Design the hub that joins a toy helicopter's lower rotor to its mast, a plain 2.0 mm brass tube that runs right through and drives it anticlockwise with 4 mN m. Inside the tube the upper rotor's 1.5 mm shaft turns the other way. Heights count from the blade holder's pivot. The holder rocks 13° each way there, in cradles 2.0 mm wide that reach 4.7 mm from the mast, round a window 4.8 mm long and 5.6 mm wide. At 11.5 mm a stabiliser bar rocks 20° each way and leads the blades by 42°. Its eye is 3 mm thick, with an opening 4.92 mm along the bar and 4.7 mm across; keyholes 1.75 mm wide with 1.45 mm throats snap down on the hub, and the eye's rim must meet the hub at full tilt. No curing glue is available. The quantity is 500,000 a year.

The mast fills the middle and a shaft turns inside it, so no pin can cross it, and both pivots have to be stubs on the hub itself. That suits a moulding in acetal, with side cores.

Two 1.8 mm trunnions reach 4.6 mm from the mast and carry the holder. At 11.5 mm two 1.6 mm journals stand on a 4.5 mm ball, and the bar's 1.45 mm throats snap over them. The two pairs are turned so that the bar leads by 42°. Above and below the ball the post is 3.6 mm across, which is where the eye's rim lands at 20°.

The tube is plain, so six crush ribs grip it over 5 mm, 1.9 mm across their tips. From the middle of that seat the bore widens with 0.6° of draft to both ends, and the wall stays at least 0.68 mm. A 4.1 mm collar finishes the foot.

The model, in FreeCAD:

```python
"""Lower hub."""

from math import radians, tan

import FreeCAD as App
import Part
from FreeCAD import Vector

CRUSH, CRUSH_RIBS, CRUSH_PLAY = 0.1, (6, 0.2), 0.04  # the tube is pressed into half-round ribs: interference, number and width, least play between them
STRAIGHT_SEAT = 2.5  # the ribs run straight this far each way from the middle of the seat
POST_DRAFT = 0.6
RISE = 11.5  # from a holder's pivot to its flybar's
PHASE = 42  # a flybar leads its blades by this angle
HUB_D, HUB_BALL, COLLAR_D, COLLAR_T = 3.6, 4.5, 4.1, 1.3
LOWER_HUB_ENDS = (-4.2, 14.5)
HUB_GRIP_Z = 5  # the middle of the lower hub's seat on the tube
TRUNNION_D, TRUNNION_X, GIRDLE_T = 1.8, 4.6, 2.2
JOURNAL_D = 1.6
JOURNAL_Y = 3.4
TUBE_D = 2
ORIGIN, X_AXIS, Z_AXIS = Vector(0, 0, 0), Vector(1, 0, 0), Vector(0, 0, 1)


def hub_bore(foot, top):
    """Radius and height along the hub's bore, from its lead-in on. It has draft from the middle of its ribs to both ends."""
    slope = tan(radians(POST_DRAFT))
    seat, low = (TUBE_D + CRUSH_PLAY) / 2, HUB_GRIP_Z
    mouth = seat + (low - foot) * slope
    return [(mouth + 0.12, foot), (mouth, foot + 0.3), (seat, low), (seat + (top - low) * slope, top)]


def chamfer_ends(cylinder, size):
    return cylinder.makeChamfer(size, [e for e in cylinder.Edges if isinstance(e.Curve, Part.Circle)])


def crush_ribs(low, high, d=TUBE_D):
    """Straight ribs in a drafted bore. They flatten as the tube enters, so that they grip over the whole scatter of the sizes and don't split the hub."""
    count, wide = CRUSH_RIBS
    rib = Part.makeCylinder(wide / 2, high - low, Vector((d - CRUSH + wide) / 2, 0, low))
    rib = chamfer_ends(rib, wide / 3)
    return [rib.rotated(ORIGIN, Z_AXIS, i * 360 / count) for i in range(count)]


def axle(d, reach):
    """Two stubs along x, with a lead-in at each end."""
    stubs = Part.makeCylinder(d / 2, 2 * reach, Vector(-reach, 0, 0), X_AXIS)
    return chamfer_ends(stubs, 0.2)


def hub(foot, top):
    """A post on the mast with a girdle and two trunnions for the holder, and a ball on which the flybar rocks about y
    on two journals. Above and below the ball the post is the flybar's stop."""
    post = Part.makeCylinder(HUB_D / 2, top - foot, Vector(0, 0, foot))
    collar = Part.makeCylinder(COLLAR_D / 2, COLLAR_T, Vector(0, 0, foot))
    girdle = Part.makeCylinder(HUB_BALL / 2, GIRDLE_T, Vector(0, 0, -GIRDLE_T / 2))
    trunnions = axle(TRUNNION_D, TRUNNION_X).rotated(ORIGIN, Z_AXIS, -PHASE)
    ball = Part.makeSphere(HUB_BALL / 2, Vector(0, 0, RISE))
    journals = axle(JOURNAL_D, JOURNAL_Y).rotated(ORIGIN, Z_AXIS, 90).translated(Vector(0, 0, RISE))
    part = post.multiFuse([collar, girdle, trunnions, ball, journals]).removeSplitter()

    bore = hub_bore(foot, top)
    for (r1, z1), (r2, z2) in zip(bore, bore[1:]):
        part = part.cut(Part.makeCone(r1, r2, z2 - z1, Vector(0, 0, z1)))

    ribs = crush_ribs(HUB_GRIP_Z - STRAIGHT_SEAT, HUB_GRIP_Z + STRAIGHT_SEAT)
    return part.multiFuse(ribs).removeSplitter()


result = hub(*LOWER_HUB_ENDS)
Part.show(result)
```
